- Carries a safety scanner on the side of an indoor battery cart. The scanner hangs under it, upside down.
- Datum: the scanner's vertical axis, with y toward the cart's side skirt.
- Scanner: 1.1 kg, mounting flange 140 x 96 and 6 thick, four M6 x 16 screws at x = ±60, y = ±35. Its lead leaves upward at x = -38, y = -28, and a 20 mm passage lets it through.
- Skirt: a 5 mm steel wall whose inner face is at y = 115. It is the only support.
- The cart has solid tyres; reckon with shocks of five times the scanner's weight.
- 120 a year.

A flat plate that reaches from the skirt to just past the scanner does the job; brackets or folds aren't needed. Five times 1.1 kg is 54 N, and at 115 mm from the wall that is 6.2 N m. The plate's own 1.8 kg is shaken too: 89 N at 81 mm, or 7.2 N m more. On a plate 144 wide and 10 thick the 13.4 N m make under 6 MPa, so strength doesn't choose the thickness. The screws do: 16 mm less the 6 mm flange leaves 10 mm of thread, and a 10 mm plate uses all of it without nuts above.

The width of 144 covers the flange with 2 mm to spare on each side. The plate runs from y = -50 to the skirt at 115, where its square end is welded. The two free corners are rounded to 15. I cut it by laser from S235 without the four screw holes, tumble it, and drill and tap those after welding, so that a jig can place them true to the cart.

The model, in CadQuery:

```python
"""Flank shelf. On the inner face of the right skirt."""

import cadquery as cq

DECK_W = 2000
LIP = 5  # the deck's overhang
WALL_T = 10  # end plates and side bands
IN_X = DECK_W / 2 - LIP - WALL_T
SKIRT_T = 5
LEAD_HOLE = 20
SHELF = (200, 100, 10)
SHELF_CABLE = (-38, -28)
WALL_SHELF_W = 144
RIGHT_SCANNER = (865, 90, -90)
SCANNER_SCREWS = [(x, y) for x in (-60, 60) for y in (-35, 35)]

shelf = (
    cq.Workplane("XY", origin=(-WALL_SHELF_W / 2, -SHELF[1] / 2, 0))
    .rect(WALL_SHELF_W, IN_X - SKIRT_T - RIGHT_SCANNER[0] + SHELF[1] / 2, centered=False)
    .extrude(SHELF[2])
    .edges("|Z and <Y")
    .fillet(15)
    .faces(">Z")
    .workplane(origin=(0, 0, 0))
    .pushPoints(SCANNER_SCREWS)
    .hole(6)
    .pushPoints([SHELF_CABLE])
    .hole(LEAD_HOLE)
)

result = shelf
```
